Motors leave the factory with a ground shaft end and a fitted key, and both need protection until the machine builder couples them.
- Shaft end: 24 mm diameter, 50 long, ending at a 30 mm shoulder.
- Key: 8 wide, 40 long, centred on the shaft end's length, its top 15 mm from the axis.
- Behind the shoulder lies the nose of a rubber shaft seal, 38 mm across, which should be covered too.
- Goes on and comes off by hand without tools, and stays on in transport whichever way up the motor lies.
- Must not scratch the shaft.
- 6,000 a year, thrown away or kept by the customer, so it must be cheap.

A soft, cheap cover that springs onto steel without marking it is a job for moulded LDPE. The wall is 1.5 mm, thin enough to flex.

The bore has 0.15 mm of radial play at the shaft's tip and half a degree of draft, so by itself it would fall off. Three ribs, 1 mm wide, stand 0.1 to 0.25 mm into the shaft's outline over the last 16 mm, and the wall springs over them. Gripping only near the tip keeps the push short.

A channel along one side clears the key by 0.6 mm at its mouth and narrows with the draft. The 42 mm collar stops against the shaft's shoulder and covers the seal's nose. The cap is 57 mm long, so its closed end stands 5.5 mm clear of the shaft.

The model, in CadQuery:

```python
"""Shaft cap."""

from math import radians, tan
import cadquery as cq

LEAD_IN = 0.5
END_D, END_L = 24, 50
KEY_W = 8
KEY_H = 7
KEYWAY_DEPTH = 4
KEY_FLOOR = END_D / 2 - KEYWAY_DEPTH
CAP_L, CAP_WALL, CAP_COLLAR_D, CAP_COLLAR_T, CAP_TIP_R, CAP_DRAFT = 57, 1.5, 42, 1.5, 3, 0.5
CAP_PLAY, CAP_RIBS, CAP_RIB_W, CAP_RIB_L, CAP_GRIP = 0.15, 3, 1, 22, 0.2


def slope(depth, angle):
    return depth * tan(radians(angle))


def outline(points):
    """A closed sketch through (u, v) or (u, v, corner radius)."""
    sketch = cq.Sketch().polygon([p[:2] for p in points + points[:1]])
    for u, v, r in [p for p in points if len(p) > 2]:
        sketch = sketch.vertices(cq.selectors.NearestToPointSelector((u, v, 0))).fillet(r).reset()
    return sketch


def turned(points):
    """A half section, radius against z, revolved about the Z axis."""
    return cq.Workplane("XZ").placeSketch(outline(points)).revolve(360, (0, 0, 0), (0, 1, 0))


def make_shaft_cap():
    """Its thin wall springs over three ribs, which grip the end of the shaft; the collar stops at the shaft's shoulder."""
    def bore(z):
        return END_D / 2 + CAP_PLAY + slope(z + END_L - 1, CAP_DRAFT)

    def channel(wall):
        w, h = KEY_W / 2 + 0.6 + wall, KEY_FLOOR + KEY_H + 0.6 + wall
        section = outline([(-w, -h, 0.7 + wall), (w, -h, 0.7 + wall), (w, 0), (-w, 0)])
        return cq.Workplane("XY").placeSketch(section).extrude(2 * CAP_WALL + 1 - wall - CAP_L, taper=CAP_DRAFT)

    cap = turned([
        (0, -CAP_L), (bore(-CAP_L) + CAP_WALL, -CAP_L, CAP_TIP_R), (bore(-CAP_COLLAR_T) + CAP_WALL, -CAP_COLLAR_T, 1),
        (CAP_COLLAR_D / 2, -CAP_COLLAR_T, 0.7), (CAP_COLLAR_D / 2, 0), (0, 0)])
    cap = cap.union(channel(CAP_WALL - 0.1))
    cap = cap.cut(turned([
        (0, 0), (bore(0) + LEAD_IN, 0), (bore(-LEAD_IN), -LEAD_IN),
        (bore(CAP_WALL - CAP_L), CAP_WALL - CAP_L, CAP_TIP_R - CAP_WALL), (0, CAP_WALL - CAP_L)]))
    cap = cap.cut(channel(0))

    crest, root, z0 = END_D / 2 - CAP_GRIP, bore(-CAP_L) + CAP_WALL / 2, 1 - CAP_L
    rib = (
        cq.Workplane("XZ")
        .polyline([(crest - 0.1, z0), (root, z0), (root, z0 + CAP_RIB_L + 3), (crest + 0.1, z0 + CAP_RIB_L)])
        .close()
        .extrude(CAP_RIB_W / 2, both=True)
    )
    for i in range(CAP_RIBS):
        cap = cap.union(rib.rotate((0, 0, 0), (0, 0, 1), 90 + i * 360 / CAP_RIBS))
    return cap


result = make_shaft_cap()
```
